Behind each side wall of the drone's body we need a seal against spray and wash-down. It goes in with the wall, from above, before the lid closes.

Datum is the middle of the wall's inner face. The wall is 139 mm long and 44 mm high, between two plates 44 mm apart. The arms' sides are 139.7 mm apart at the wall's face, and close in by 1.15 mm for each mm further inward. Their long edges, along both plates, are rounded to a 4 mm radius. Water can enter at the wall's ends, along both plates, and at round notches that reach 1.2 mm into the wall's upper and lower edges. A drain hole in the bottom plate begins 10.3 mm behind the wall and must stay open. Plates and arms are rigid, and the lid's screws can press the seal. 1,800 a year.

All the leaks lie round the wall's rim, so the seal is a frame and not a full sheet. It is die-cut from 4 mm self-adhesive closed-cell foam and stuck to the wall, which makes the two one piece to fit.

The frame is 46.4 mm high, so each plate squeezes it 1.2 mm. Its upper and lower bands are 4 mm wide and shrink to 2.8 mm, which still covers the 1.2 mm notches.

Lengthwise it is 138 mm, without the ears at its corners. At its back, 4 mm behind the wall, the arms are only 135.1 mm apart, so each end is pressed in by about 1.4 mm there. The end bands are 8 mm wide to give that contact some body. At 4 mm thick the foam also stays 6 mm short of the drain hole.

Straight ends alone wouldn't seal the four corners. At the plates the arms' rounded edges draw back 4.6 mm lengthwise, so the foam would end 3.2 mm short there and leave an opening about 1 mm high. The upper and lower bands therefore run out at each corner in a pointed ear, 4 mm high at its root and 3 mm long, which the plate squeezes into the groove between arm and plate. At the foam's back it ends 0.2 mm short of the groove's end, where the groove is less than 0.01 mm high. A longer ear would lie on the arm's flat and be pinched under the lid.

With its ears the frame is 144 mm long, too long to slide straight down between the arms. The wall is lowered 10 mm outside its place, where the arms are 146.6 mm apart at the foam's back, then pushed in just above the bottom plate and down into place.

The model, in FreeCAD:

```python
"""Wall seal. A foam frame stuck behind a wall; plates and arms squeeze it, and it covers the notches and the gaps at the wall's ends. Ears at its corners fill the grooves between arms and plates."""

import FreeCAD as App
import Part
from FreeCAD import Vector

WALL_L = 139
WALL_SEAL_L = WALL_L - 1
WALL_SEAL_W = 4
WALL_SEAL_T = 4
WALL_SEAL_SQUEEZE = 1.2
ROOT_H = 44
WALL_SEAL_H = ROOT_H + 2 * WALL_SEAL_SQUEEZE
EAR_L = 3  # past the frame's ends; a longer ear would be pinched between arm and lid

end, edge = WALL_SEAL_L / 2, WALL_SEAL_H / 2
right_end = [(end + EAR_L, -edge), (end, WALL_SEAL_W - edge), (end, edge - WALL_SEAL_W), (end + EAR_L, edge)]

outline = [Vector(x, y, 0) for x, y in right_end + [(-x, -y) for x, y in right_end]]
seal = Part.Face(Part.makePolygon(outline + outline[:1])).extrude(Vector(0, 0, WALL_SEAL_T))

opening_l, opening_h = WALL_SEAL_L - 4 * WALL_SEAL_W, WALL_SEAL_H - 2 * WALL_SEAL_W
opening = Part.makeBox(opening_l, opening_h, WALL_SEAL_T, Vector(-opening_l / 2, -opening_h / 2, 0))
opening = opening.makeFillet(2, [e for e in opening.Edges if e.BoundBox.ZLength > WALL_SEAL_T / 2])

result = seal.cut(opening)
Part.show(result)
```
